Please design the conductor that takes the neutral current straight through a single-phase meter, from the upper wire clamp to the lower one. It carries 60 A continuously in air of up to 55 °C and should lose no more than 0.3 W.

From the meter's middle (y=0, mm), the clamps are centred at y=±31.8. Each is 9 long and 7.2 wide inside, and presses wire and conductor together with 2.5 kN; a screw point 4 across turns on the conductor. Plastic walls with near faces at y=±25.5 have slots 7.3 wide and must hold the conductor when a wire is pulled with 100 N. The bed between them is 15 wide, and the clamps accept a thickness of 2.5.

A thin wire for the electronics is soldered on near y=19.5, on the side towards the live pole. An insulating wall stands there, 9.8 from the conductor's axis. One per meter: 200,000 a year.

One flat piece without joints does the job: copper ETP, blanked from 2.5 mm strip and tinned for soldering and for the wire contacts.

The middle is 10 wide. Beyond y = ±25.2 it narrows to tongues of 6.8, which pass the slots and leave 0.2 at each side in the clamps. They end at y = ±35.5, so the screw's point is fully supported. The resistance is 1.72e-8 × (0.0504 / 25e-6 + 0.0206 / 17e-6) = 0.056 mΩ, which loses 0.2 W at 60 A.

The shoulders rest behind the walls when a wire is pulled. Their outer corners have 0.6 radii, but the tongues' roots only 0.2. Roots of 0.6 would leave only 0.4 of flat on each shoulder; 100 N on these flats alone would press the plastic with 50 MPa. It would be worse still: the slots leave only 0.25 beside each tongue, so such roots would strike the slots' edges 0.1 before the flats touch, and dent them. Roots of 0.2 clear the edges when the tongue is centred, and 0.75 bears on each side, at 100 / (2 × 0.75 × 2.5) = 27 MPa. This pull still needs a test, also with the tongue against one side of its slot, where a root can still meet the edge.

A tag, 6 wide and 4 long with a 2 mm hole, takes the thin wire and stays 0.8 clear of the insulating wall.

The model, in CadQuery:

```python
"""Neutral link."""

import cadquery as cq

BAR_T = 2.5
BAR_W = 10
TONGUE_W = 6.8
BAR_SHOULDER, BAR_END = 25.2, 35.5
ROOT_R = 0.2  # at the tongues' roots; less than the 0.25 of play in the slots
TAG_W, TAG_L, TAG_HOLE, FEED_Y = 6, 4, 2, 19.5  # pierced solder tag
TAG_OUT = (BAR_W + TAG_HOLE) / 2

# bar with a tongue at each end; the solder tag stands on its +x edge
tag = cq.Workplane("XY").box(TAG_L, TAG_W, BAR_T).translate(((BAR_W + TAG_L) / 2, FEED_Y, 0))
blank = (
    cq.Workplane("XY")
    .box(BAR_W, 2 * BAR_SHOULDER, BAR_T)
    .union(cq.Workplane("XY").box(TONGUE_W, 2 * BAR_END, BAR_T))
    .union(tag)
)

# tongue ends, shoulders' outer corners, tongues' roots, then the tag's root and tip
blank = blank.edges("|Z and (>Y or <Y)").fillet(1.2)
for width, radius in ((BAR_W, 0.6), (TONGUE_W, ROOT_R)):
    blank = (
        blank.edges("|Z")
        .filter(
            lambda e: abs(abs(e.Center().y) - BAR_SHOULDER) < 0.01
            and abs(abs(e.Center().x) - width / 2) < 0.01
        )
        .fillet(radius)
    )
blank = (
    blank.edges("|Z")
    .filter(lambda e: abs(abs(e.Center().y - FEED_Y) - TAG_W / 2) < 0.01)
    .fillet(1.2)
)

result = blank.faces(">Z").workplane(origin=(TAG_OUT, FEED_Y, 0)).hole(TAG_HOLE)
```
